We need 300 a year of the cross bar that joins a back exoskeleton's two spring tubes to its two hip struts and lets the hip width be set by hand. Measured from the centre of the tubes' seating plane, the tube feet stand 79 mm to each side, with M5 threads 10.5 mm either side of each foot's centre and a cable end of 7 mm diameter coming down through the middle, leaning 10° outward on its way down; the struts, 30 × 8 mm flat bars, each with a 9 mm wide slot that normally lies 44 to 96 mm from centre and takes the cable end and the inner screw's head, enter below from both ends, their inner ends normally 13 mm from centre, and slide 10 mm in and 20 mm out. A clamp with an M6 knob 4 mm above the plane pushes 7 mm toes forward on the struts' rear edges, 39 mm each side, while a 20 × 3 mm guide rail rises behind, its front face 25 mm behind the tube line and its M5 screw 25 mm up; the tubes tip the bar forward with up to 33 N m.

The bar must hold two sliding struts against tipping, so they run in a T-slot on its underside. I mill it from 6061 bar, 192 mm long and 44 mm deep with its boss, because the slot, the boss and the cross holes lie on different sides.

The slot is 30.5 × 8.25 mm, which leaves 0.5 and 0.25 mm of play on the struts. Its mouth is 20 mm wide, enough for a T-cutter, and leaves 3 mm lips. Each strut's share of the tipping is 16.5 N m; over a 25 mm lever that is 660 N. At the widest setting 63 mm of strut is still inside, so the rear lip sees about 660 × 5.5 / 95 = 38 MPa.

The roof is 5 mm thick under the tubes, with pockets between them that leave a 2 mm skin. A 20 mm wide boss rises 32 mm to carry the rail, and is stepped to give the clamp's heel a rest. A 6 mm pin in the roof stops the struts' inward travel.

CAD program (build123d, mm):

```python
"""Base block. A cross bar that carries both tubes on z = 0. The struts slide in the T-slot under it, to set the width of the hips."""

import math
from build123d import *

RIGHT, LEFT = 1, -1
SIDES = (RIGHT, LEFT)
CLEAR_M5 = 5.5
SINK_M5 = 11.3
PRESS = 0.02
STRUT_T = 8
STRUT_TOP_W = 30
FOOT_Y = 79
SPLAY = 10
CAP_SCREWS = 10.5
SHEATH_CAP_D = 7
SHEATH_HOLE = 8.2
BASE_W, BASE_REAR, BASE_H, BASE_BEVEL = 38, -25, 32, 1
BASE_HALF, BASE_T, LIP_T, LIP_GAP, CHANNEL_PLAY = 96, 5, 3, 20, (0.5, 0.25)
BASE_POCKET, BASE_SKIN, BOSS_W, BOSS_FRONT = (11, 59), 2, 20, -3
CENTRE_PIN_D = 6
CENTRE_PIN_X = 4
CLAMP_GAP = 1
CLAMP_HEEL = (13, 17)
TOE_D = 7
TOE_Y = 39
RAIL_KNOB_Z = 4
RAIL_FOOT = 18
RAIL_FOOT_SCREW_Z = 25


def sin(angle):
    return math.sin(math.radians(angle))


def tan(angle):
    return math.tan(math.radians(angle))


def rounding(before, corner, after):
    """The arc that rounds a corner (x, y, radius): its start, the heading there, and the angle that it turns left."""
    coming, going = Vector(*corner[:2]) - Vector(*before[:2]), Vector(*after[:2]) - Vector(*corner[:2])
    heading = math.degrees(math.atan2(coming.Y, coming.X))
    turn = math.degrees(math.atan2(coming.cross(going).Z, coming.dot(going)))
    return Vector(*corner[:2]) - coming.normalized() * corner[2] * tan(abs(turn) / 2), heading, turn


def advance(leg, run, aside=0):
    """The point and the heading after so much of a leg (start, heading, length, turn), and so far to its right."""
    start, heading, length, turn = leg
    swept = turn * run / length if turn else 0
    chord = 2 * math.degrees(length / turn) * sin(swept / 2) if turn else run
    return start + Vector(*polar(chord, heading + swept / 2)) + Vector(*polar(aside, heading + swept - 90)), heading + swept


def course(corners, closed=False):
    """The straights and arcs of a line through corners (x, y) or (x, y, radius), each as (start, heading, length, turn)."""
    corners = [(*c, 0)[:3] for c in corners]
    ring = [corners[-1], *corners, corners[0]]
    arcs = []
    for k, corner in enumerate(corners):
        start, heading, turn = rounding(ring[k], corner, ring[k + 2])
        arcs.append((start, heading, corner[2] * math.radians(abs(turn)), turn if corner[2] else 0))
    legs = []
    for arc, following in zip(arcs, arcs[1:] + arcs[:1] * closed):
        if arc[3] and legs and legs[-1][3] and math.isclose(legs[-1][2] / legs[-1][3], arc[2] / arc[3]):
            legs[-1] = (*legs[-1][:2], legs[-1][2] + arc[2], legs[-1][3] + arc[3])
        elif arc[3]:
            legs.append(arc)
        end = advance(arc, arc[2])[0]
        if (following[0] - end).length > 1e-6:
            legs.append((end, following[1], (following[0] - end).length, 0))
    return legs


def edge_of(leg, aside=0):
    start, middle, end = (advance(leg, leg[2] * part, aside)[0] for part in (0, 0.5, 1))
    return Edge.make_three_point_arc(start, middle, end) if leg[3] else Edge.make_line(start, end)


def outline(corners):
    """The face inside a closed line through corners, facing up."""
    face = Face(Wire([edge_of(leg) for leg in course(corners, closed=True)]))
    return face if face.normal_at().Z > 0 else -face


def both_ways(half, middle=0):
    """A pattern that is symmetric along its line, from the corners of one half."""
    return [(middle + x, *rest) for x, *rest in half] + [(middle - x, *rest) for x, *rest in half[::-1]]


def both_edges(half):
    """A pattern that is symmetric across its line, from the corners of one edge."""
    return [(x, -y, *rest) for x, y, *rest in half] + half[::-1]


CHANNEL_Z = -BASE_T - STRUT_T / 2
REAR_FACE = Plane((BASE_REAR, 0, 0), x_dir=(0, -1, 0), z_dir=(-1, 0, 0))
CLAMP_FACE = Plane((-BASE_W / 2 - CLAMP_GAP, 0, 0), x_dir=(0, -1, 0), z_dir=(-1, 0, 0))
CHANNEL_REAR, CHANNEL_FLOOR = -STRUT_TOP_W / 2 - CHANNEL_PLAY[0], -BASE_T - STRUT_T - CHANNEL_PLAY[1]
BASE_UNDER = CHANNEL_FLOOR - LIP_T
TOES = [(way * TOE_Y, CHANNEL_Z) for way in (-1, 1)]
INNER_CAP_SCREWS, OUTER_CAP_SCREWS = ([(0, -side * (FOOT_Y + way * CAP_SCREWS)) for side in SIDES] for way in (-1, 1))
SHEATH_HOLES = [(0, -side * (FOOT_Y + BASE_T / 2 * tan(SPLAY))) for side in SIDES]
SHEATH_SCREW_D, SHEATH_SCREW_LENGTH = 2.5, 16
SHEATH_SCREWS = [Pos(-SHEATH_CAP_D / 2 - SHEATH_SCREW_LENGTH, y, -BASE_T / 2) * Rot(0, -90, 0) for x, y in SHEATH_HOLES]  # each tip holds a sheath's cap


def base_outline():
    return outline(both_edges([(-BASE_W / 2, BASE_HALF, 2), (BASE_W / 2, BASE_HALF, 2)]))


def base_boss():
    return outline(both_edges([(BASE_REAR, BOSS_W / 2), (BOSS_FRONT, BOSS_W / 2, 6)]))


def base_pockets():
    return [outline(both_ways([(LIP_GAP / 2, side * y, 5.5) for y in BASE_POCKET])) for side in SIDES]


with BuildPart() as block:
    extrude(base_outline(), -BASE_UNDER, dir=(0, 0, -1))
    chamfer(block.edges().group_by(Axis.Z)[0], BASE_BEVEL)
    boss = extrude(Plane.XY.offset(CLAMP_HEEL[0]) * base_boss(), BASE_H - CLAMP_HEEL[0])
    chamfer(boss.edges().group_by(Axis.Z)[-1], BASE_BEVEL)
    extrude(base_boss() & base_outline(), CLAMP_HEEL[0], dir=(0, 0, 1))
    with Locations(CLAMP_FACE):
        Box(2 * BOSS_W, RAIL_FOOT, BASE_W, align=(Align.CENTER, Align.MIN, Align.MIN), mode=Mode.SUBTRACT)
    with BuildSketch(Plane.XZ):
        add(outline([(CHANNEL_REAR, -BASE_T), (CHANNEL_REAR, CHANNEL_FLOOR), (STRUT_TOP_W / 2, CHANNEL_FLOOR), (STRUT_TOP_W / 2, -BASE_T)]))
        with Locations((0, BASE_UNDER)):
            Rectangle(LIP_GAP, 3 * LIP_T)
    extrude(amount=BASE_HALF, both=True, mode=Mode.SUBTRACT)
    extrude([Plane.XY.offset(-BASE_T) * pocket for pocket in base_pockets()], BASE_T - BASE_SKIN, mode=Mode.SUBTRACT)
    for points, diameter in ((INNER_CAP_SCREWS, CLEAR_M5), (SHEATH_HOLES, SHEATH_HOLE), ([(CENTRE_PIN_X, 0)], CENTRE_PIN_D - PRESS)):
        with Locations(*points):
            Hole(diameter / 2, BASE_T)
    with Locations(*[Pos(x, y, -BASE_T) * Rot(180, 0, 0) for x, y in OUTER_CAP_SCREWS]):
        CounterSinkHole(CLEAR_M5 / 2, SINK_M5 / 2, BASE_T, 90)
    with Locations(*[CLAMP_FACE * Pos(*toe) for toe in TOES]):
        Hole(TOE_D / 2 + 0.25, LIP_GAP / 2)
    for z, thread in ((RAIL_KNOB_Z, 6), (RAIL_FOOT_SCREW_Z, 5)):
        with Locations(REAR_FACE * Pos(0, z)):
            Hole(thread / 2, -BASE_REAR)
    with Locations(*SHEATH_SCREWS):
        Hole(SHEATH_SCREW_D / 2, SHEATH_SCREW_LENGTH + 1)

result = block.part
```
